The rotor carries a pole's live contact bridge and turns it by 36°. It works beside arcs, and each breaker has three: 180,000 a year.

The datum is its axis, midway across. The housing gives it a bore of 36.7 mm, 16.2 mm wide, and 8 mm bearing holes that end 10.7 mm from the middle. Two 5 mm rods drive it at radius 14.2, at 145° and 325°. They pass through housing slots that reach radius 17, and the rotor must always cover these.

The bridge is 6 mm thick, runs right across and floats on a 3 mm pin on the axis. Two springs, 6.8 mm outside and 4.6 inside, push it round. One starts at (−8, 11.5) and points along +x; the other is turned by 180°. Each gives 45 N in service and 86 N when a fault throws the bridge 20° further open. With the contacts apart, the bridge's heels rest on the rotor 12.5 mm out and 4.3 mm below the axis, and likewise opposite.

This part is a shaft, an insulator and a gas seal at once. I compression mould it in BMC, which insulates and does not melt near an arc.

The disc has a radius of 18 mm, or about 17.9 mm at its tapered faces, so it covers the rod slots throughout the turn. It is 15.7 mm wide and has 0.25 mm of play on each side. Hubs of 7.8 mm run in the bearing holes.

A slot 6.5 mm wide at the axis crosses the disc for the bridge, and widens for the springs. Cheeks 4 to 4.6 mm thick remain beside it, joined by two solid posts. The posts do the work: they hold the rods, back the springs and stop the bridge's heels. A tapered pip, 3.8 mm at its root, keeps each spring in place.

The rod holes are 5.2 mm at the faces and leave only about 1 mm of rim outside them. That is the price of driving at so large a radius. The pin's bore is 3.1 mm, with tapered lead-ins. Two slides meet in the slot.

The model, in build123d:

```python
"""Rotor."""

from contextlib import contextmanager
from math import radians, tan
from build123d import *

DRAFT = 0.5
FIT = 0.1
SIDES = (-1, 1)
CUT = Mode.SUBTRACT
SHELL = 14.25
ROTOR_ROOM = 8.1
CRANK_FLOOR = 10.7
ROTOR_R = 18
HUB_D = 8
BRIDGE_PIN_D = 3
ROD_D = 5
ROD_R = 14.2
ROD_ANGLE = 133
ROTOR_TILT, POST = -12, Vector(9.8, -4.3)  # of the rotor's slot when ON, and the corner of a post beside it
BRIDGE_T = 6
SPRING_SEAT = Vector(-8, 11.5)
CONTACT_SPRING = (1.1, 6.8, 17)


def polar(r, angle):
    return Vector(r, 0).rotate(Axis.Z, angle)


@contextmanager
def extruded(start, end, mode=Mode.ADD, plane=Plane.XY, taper=0):
    """Extrudes the sketch that is drawn inside it from one level over the plane to another."""
    with BuildSketch(mode=Mode.PRIVATE) as sketch:
        yield sketch
    solids = extrude(sketch.sketch, abs(end - start), dir=(0, 0, 1), mode=Mode.PRIVATE).solids()
    if taper:
        solids = [s.draft(s.faces().filter_by(Plane.XY, reverse=True), Plane.XY, taper) for s in solids]
    add([plane.offset(start).location * (s if end > start else s.mirror(Plane.XY)) for s in solids], mode=mode)


def drafted(start, end, mode=Mode.ADD, plane=Plane.XY):
    """A moulded boss or pocket, which narrows towards its end."""
    return extruded(start, end, mode, plane, DRAFT)


def rect(x0, x1, y0, y1, r=0, mode=Mode.ADD):
    with Locations(((x0 + x1) / 2, (y0 + y1) / 2)):
        size = abs(x1 - x0), abs(y1 - y0)
        RectangleRounded(*size, r, mode=mode) if r else Rectangle(*size, mode=mode)


def discs(d, *centres, mode=Mode.ADD):
    with Locations(*centres):
        Circle(d / 2, mode=mode)


def outline(*points, r=0, mode=Mode.ADD):
    with BuildSketch(mode=Mode.PRIVATE) as shape:
        Polygon(*points, align=None)
        if r:
            fillet(shape.vertices(), r)
    add(shape.sketch, mode=mode)


def both(x):
    return -x, x


def bridge_slot(length):
    """Half of the way through the rotor, with the seat and the pip of one contact spring."""
    x, y, grow = SPRING_SEAT.X, SPRING_SEAT.Y - CONTACT_SPRING[1] / 2, length * tan(radians(DRAFT))
    with BuildPart(mode=Mode.PRIVATE) as slot:
        with drafted(length, -POST.X, plane=Plane.YZ):
            rect(*both(2 * length), *both(BRIDGE_T / 2 + 0.25 + grow))
            rect(y - 0.8 - grow, 2 * length, *both(CONTACT_SPRING[1] / 2 + 0.3 + grow))
        with extruded(*both(SHELL), Mode.INTERSECT):
            outline(-POST, POST, POST + polar(length, -DRAFT), (length, length), (x, length), (x, y - 1))
        with extruded(x, x + 2, CUT, Plane.YZ, taper=10):
            discs(3.8, (SPRING_SEAT.Y, 0))
    return slot.part


with BuildPart() as rotor:
    for s in SIDES:
        with extruded(0, s * (ROTOR_ROOM - 0.25), taper=1):
            Circle(ROTOR_R)
        with drafted(s * ROTOR_ROOM, 0, CUT):
            discs(ROD_D + 2 * FIT, *both(polar(ROD_R, ROD_ANGLE - ROTOR_TILT)))
    with extruded(*both(CRANK_FLOOR)):
        Circle(HUB_D / 2 - FIT)
    with extruded(*both(SHELL), CUT):
        Circle((BRIDGE_PIN_D + FIT) / 2)
    for s in SIDES:
        with drafted(s * CRANK_FLOOR, s * BRIDGE_T, CUT):  # lead-ins to the pin's seats
            Circle(BRIDGE_PIN_D / 2 + 2 * FIT)
    slot = bridge_slot(ROTOR_R + 1)
    with PolarLocations(0, 2):
        add(slot, mode=CUT)

result = rotor.part
```
